Hoses for water and gas run up through a steel tube in a robot's turning joint, in a bundle up to 40 mm thick. The robot turns ±185°, so the hoses twist and rub where they enter and leave. Design the lining for the tube's mouths, one piece that serves both ends.

The tube's bore is 54 mm with a 1 mm chamfer at each mouth. Its end face is 57 mm across at the top and 63 mm at the bottom. Each mouth stands inside a round opening of at least 64 mm, so nothing may be wider than that. The lining must stay in by itself, upside down too, and leave at least 44 mm free. Some oil mist and dust reach it. We build 800 robots a year, which makes 1,600 pieces.

Hoses that slide and twist want a smooth, slippery edge, so the bush is acetal, turned from rod. At 1,600 a year a lathe makes this simple ring without a mould.

The body is 53.7 mm across and goes 14 mm into the 54 mm bore. A 50 x 2 mm NBR O-ring holds it without glue or screws. Its groove lies halfway along, 50.9 mm across its floor and 2.7 mm wide, so the bore squeezes the 2 mm cord by 0.45 mm. A plain body with 0.08 mm of interference wouldn't surely stay in. Across 54 mm, acetal shrinks about 0.005 mm more per degree than steel, so that grip is gone 15 °C below the temperature at which it was fitted, and squeezed acetal slackens with time as well. The lower bush could then drop out. The same 15 °C takes only 0.04 mm off the rubber's squeeze, so the ring grips the bore warm or cold, and the bush that it carries weighs just 15 g. About 2.5 mm of wall is left under the groove. A 58 mm collar, 4 mm thick, stops it at the tube's face and stays inside the 64 mm opening.

The bore is 46 mm, which leaves a wall of 3.85 mm beside the groove and 6 mm of play round the thickest bundle. Both ends of the bore are rounded: 5 mm at the collar, where the hoses bend over the edge, and 3 mm inside the tube, where the wall is thinner.

The part in CadQuery (millimetres):

```python
"""Cable bush."""

import cadquery as cq

TUBE_BORE = 54
SPIGOT = TUBE_BORE - 0.3
BORE = 2 * 23
LEAD = 0.5  # the chamfer on each outside edge

# in each mouth of the tube, which dams the oil and leads the cell's hoses up from the floor; an O-ring 50 x 2 in the groove holds it
flange = cq.Workplane("XY").circle(58 / 2).extrude(4).edges("%CIRCLE").chamfer(LEAD)
spigot = cq.Workplane("XY").circle(SPIGOT / 2).extrude(-14).faces("<Z").edges().chamfer(LEAD)
groove = (
    cq.Workplane("XY", origin=(0, 0, -8.35))
    .circle(SPIGOT / 2 + 0.2)
    .circle(50.9 / 2)
    .extrude(-5.65 + 8.35)
)

cable_bush = flange.union(spigot).faces(">Z").workplane().hole(BORE)

# rounded mouths for the hoses
cable_bush = cable_bush.faces("<Z").edges(cq.selectors.RadiusNthSelector(0)).fillet(3)
cable_bush = cable_bush.faces(">Z").edges(cq.selectors.RadiusNthSelector(0)).fillet(5)

result = cable_bush.cut(groove)
```
